The operator of a boring mill feeds the spindle by a handwheel and reads its travel on a dial behind the wheel. One turn moves the spindle 7 mm. The dial must read 0.1 mm and be set to zero anywhere.

It sits on the handwheel's 30 mm shaft, in front of a round boss on the headstock. From the boss's face:

- Boss: 280 across, with an index mark at the top of its rim.
- Seal cover with screw heads: 90 across, standing 15 out.
- Handwheel's hub: 138 out. It is pushed in to 110 to engage.
- Spring between dial and hub: 45 outside, 40.6 inside, 50 long at rest. It pushes with up to 40 N; the dial must seat and centre it.

Power feed also turns the shaft, at up to 1,980 / 7 = 283 rpm, with hands nearby. Oily gloves and chips are normal. Build 20 a year.

Seven millimetres a turn at 0.1 mm a tick makes 70 ticks. On a rim 270 mm across they stand 12 mm apart, and the rim lies just inside the boss with its index mark. With ticks alone none of them is zero and the operator must count, so every tenth tick has a figure, 0 to 6, for the whole millimetres. The figures are 6 mm high, with their heads to the boss. Seen from the handwheel they rise anticlockwise, because a clockwise turn sends the spindle out.

The dial is turned from C45 and the ticks and figures are engraved, so oil and gloves don't rub them off. It is a cup with 12 mm walls. The hollow takes the seal cover and brings the weight to about 10 kg, where a solid disc of that size would weigh 33. The rim starts 2 mm off the boss. The set screw alone can't keep it there: once that is loosened to set zero, the spring pushes the dial onto the boss, where it rubs. So the shaft's designer is asked for a 30 mm circlip for the cup's floor to rest on, in a groove 28.6 mm across, from 62.4 to 64 mm out from the boss's face. The circlip is 1.5 mm thick and stops the floor, which is drawn at 64 mm, at 62.4 + 1.5 = 63.9 mm, so the rim stays 1.9 mm off the boss.

A bore of 30.05 mm lets the dial turn on the shaft, and one M6 set screw in the hub holds it at zero. The screw ends 2 mm below the hub's surface, so nothing catches a hand under power feed.

The hub's face, 88 mm out, leaves the spring its 50 mm. A spigot 40 mm across centres it.

The part in build123d (millimetres):

```python
"""Feed dial. Its set screw lets it be turned to zero, and its spigot seats the handwheel's spring."""

from build123d import *

PX = Vector(1, 0, 0)
UP = Vector(0, 0, 1)
NX = -PX
TIGHT = 0.015  # a shaft's excess over a pressed hub or bearing: m5
JOURNAL = 30 + TIGHT  # every hub and small bearing of the feed train
Z_LEAD = 7
DIAL_D = 270
DIAL_L = 76


def both(half):
    return (-half, half)


def length(span):
    return span[1] - span[0]


def place(at, axis=UP, toward=None):
    """The place of a piece whose z lies along axis, and whose x (its keyway) points toward."""
    if toward is None:
        toward = PX if abs(axis.Z) > 0.9 else UP - axis * axis.Z
    return Plane(Vector(at), x_dir=toward, z_dir=axis).location


def at_z(axis, z):
    return Vector(*axis, z)


def block(x, y, z, radius=0, along=Axis.Z):
    (x0, x1), (y0, y1), (z0, z1) = sorted(x), sorted(y), sorted(z)
    solid = Solid.make_box(x1 - x0, y1 - y0, z1 - z0, Plane((x0, y0, z0)))
    return solid.fillet(radius, solid.edges().filter_by(along)) if radius else solid


def round_z(d, axis, span):
    return Solid.make_cylinder(d / 2, abs(length(span)), Plane(at_z(axis, min(span))))


def cut(*solids):
    add(list(solids), mode=Mode.SUBTRACT)


def set_screw_tap(tip, way, wall):
    """The tapped hole of an M6 x 8 set screw whose tip bears at a point, under a wall of that thickness."""
    return place(Vector(tip) - way * 8, way) * round_z(6, (0, 0), (8 - wall, 11))


HAND_BORE = 30.05
DIAL_WALL = 12
DIAL_HUB = 12
DIAL_SPIGOT = 6
DIAL_TAP = set_screw_tap((JOURNAL / 2, 0, DIAL_L + DIAL_HUB / 2), NX, 10)
FIGURE_STROKES = {  # the span of each round the rim and along it; the figures' heads point to the boss
    "a": (both(2), (19, 19.8)), "g": (both(2), (21.6, 22.4)), "d": (both(2), (24.2, 25)),
    "f": ((1.2, 2), (19, 22.4)), "b": ((-2, -1.2), (19, 22.4)),
    "e": ((1.2, 2), (21.6, 25)), "c": ((-2, -1.2), (21.6, 25)),
    "i": (both(0.4), (19, 25)),
}
FIGURES = ("abcdef", "i", "abged", "abgcd", "fgbc", "afgcd", "afgedc")  # the strokes of 0 to 6


def dial_ticks():
    """One tick is 0.1 of spindle travel."""
    count = 10 * Z_LEAD
    return [Rot(0, 0, 360 * k / count) * block((DIAL_D / 2 - 0.3, DIAL_D / 2 + 1), both(0.4), (2, 11 if k % 5 else 17)) for k in range(count)]


def dial_figures():
    """One at every tenth tick, for each millimetre; they rise as the spindle goes out."""
    return [Rot(0, 0, 360 * k / Z_LEAD) * block((DIAL_D / 2 - 0.3, DIAL_D / 2 + 1), *FIGURE_STROKES[stroke]) for k, strokes in enumerate(FIGURES) for stroke in strokes]


r, seat = DIAL_D / 2, DIAL_L + DIAL_HUB
with BuildPart() as dial:
    with BuildSketch(Plane.XZ):
        Polygon((HAND_BORE / 2, DIAL_L - DIAL_WALL), (r - DIAL_WALL, DIAL_L - DIAL_WALL), (r - DIAL_WALL, 2), (r, 2), (r, DIAL_L - 4), (r - 4, DIAL_L),
                (25, DIAL_L), (25, seat), (20, seat), (20, seat + DIAL_SPIGOT), (HAND_BORE / 2, seat + DIAL_SPIGOT), align=None)
    revolve(axis=Axis.Z)
    cut(DIAL_TAP, *dial_ticks(), *dial_figures())

result = dial.part
```
